Two of these parts clamp a magnet stack on a 6 mm shaft to make an air piston for a 25 mm tube; only one of the two will carry the piston seal. Counting outwards from the stack's end yoke, which is 24.2 mm across, the shaft is plain for 12 mm and then threaded M6 for a flange nut tightened to 3 N m. The part carries a split plastic band, 22.4 mm inside, 24.9 mm outside and 7.5 mm wide, a seal with a 19 mm bore and a foot 2.1 mm wide, and an O-ring of 6 × 1.5 mm against the shaft. A 2 mm rubber washer with a 10.1 mm hole ends 16 mm from the stack and has to be gripped by the nut without being crushed. Air thrust reaches 344 N and magnet pull 363 N; production is 6,000 a year.

One shape serves both ends, so there is one turning program; the seal's seat simply stays empty on one of them. The material is 6061, with bore, seal seat and band groove turned in one chucking so that they run true.

The seal seat, 19 mm across and 2.5 mm wide, is open towards the stack. The seal slides on without stretching, and the yoke closes the groove. The band groove is 7.8 mm wide, 0.3 mm more than the band. The body is 24.4 mm across, so the band meets the tube first.

At the shaft, a gland 8.4 mm across squeezes the O-ring by 20%, on the plain length. Its mouth opens to 9.2 mm, since the O-ring is 9 mm across.

The outer face is 14 mm from the stack. A 10 mm boss rises 1.7 mm from it and takes the nut, so the 2 mm washer is squeezed by only 15%. At 3 N m the nut pulls about 2,500 N, or some 60 MPa on the boss.

CAD program (FreeCAD, mm):

```python
"""Piston half."""

import math
import FreeCAD as App
import Part
from FreeCAD import Vector

EDGE_BREAK = 0.3
LEAD_ANGLE = 30  # of the lead-in for the gasket on the shaft
GLAND_DEPTH = 1.2
SHAFT_D = 6
HALF_D, HALF_L, HALF_BORE = 24.4, 14, 6.1
SEAL_SEAT_D, SEAL_SEAT_W = 19, 2.5
BAND_SEAT_D, BAND_SEAT_Z, BAND_SEAT_W = 22.4, 3.7, 7.8
BOSS_D, BOSS_L = 10, 1.7  # the nut seats on it and squeezes the bumper by 15%
SHAFT_GLAND_D, SHAFT_GLAND_W = SHAFT_D + 2 * GLAND_DEPTH, 2.6
SHAFT_GLAND_MOUTH_D = 9.2  # wider than the gasket on the shaft (9)


def lead_length(d, mouth_d, angle=LEAD_ANGLE):
    """How deep the cone reaches that leads from a mouth into a bore."""
    return (mouth_d - d) / 2 / math.tan(math.radians(angle))


def rims(shape, d, *heights):
    """The circular edges of diameter d at these heights."""
    return [edge for edge in shape.Edges
            if isinstance(edge.Curve, Part.Circle) and math.isclose(2 * edge.Curve.Radius, d, abs_tol=1e-6)
            and any(math.isclose(edge.Curve.Center.z, z, abs_tol=1e-6) for z in heights)]


band_end = BAND_SEAT_Z + BAND_SEAT_W
profile = [(SHAFT_GLAND_MOUTH_D / 2, 0), (SEAL_SEAT_D / 2, 0), (SEAL_SEAT_D / 2, SEAL_SEAT_W), (HALF_D / 2, SEAL_SEAT_W), (HALF_D / 2, BAND_SEAT_Z),
           (BAND_SEAT_D / 2, BAND_SEAT_Z), (BAND_SEAT_D / 2, band_end), (HALF_D / 2, band_end), (HALF_D / 2, HALF_L),
           (BOSS_D / 2, HALF_L), (BOSS_D / 2, HALF_L + BOSS_L), (HALF_BORE / 2, HALF_L + BOSS_L),
           (HALF_BORE / 2, SHAFT_GLAND_W), (SHAFT_GLAND_D / 2, SHAFT_GLAND_W),
           (SHAFT_GLAND_D / 2, lead_length(SHAFT_GLAND_D, SHAFT_GLAND_MOUTH_D))]
points = [Vector(x, 0, z) for x, z in profile]
half = Part.Face(Part.makePolygon(points + points[:1])).revolve(Vector(0, 0, 0), Vector(0, 0, 1), 360)
half = half.makeChamfer(EDGE_BREAK, rims(half, SEAL_SEAT_D, 0) + rims(half, HALF_D, HALF_L) + rims(half, BOSS_D, HALF_L + BOSS_L))

result = half
Part.show(result)
```
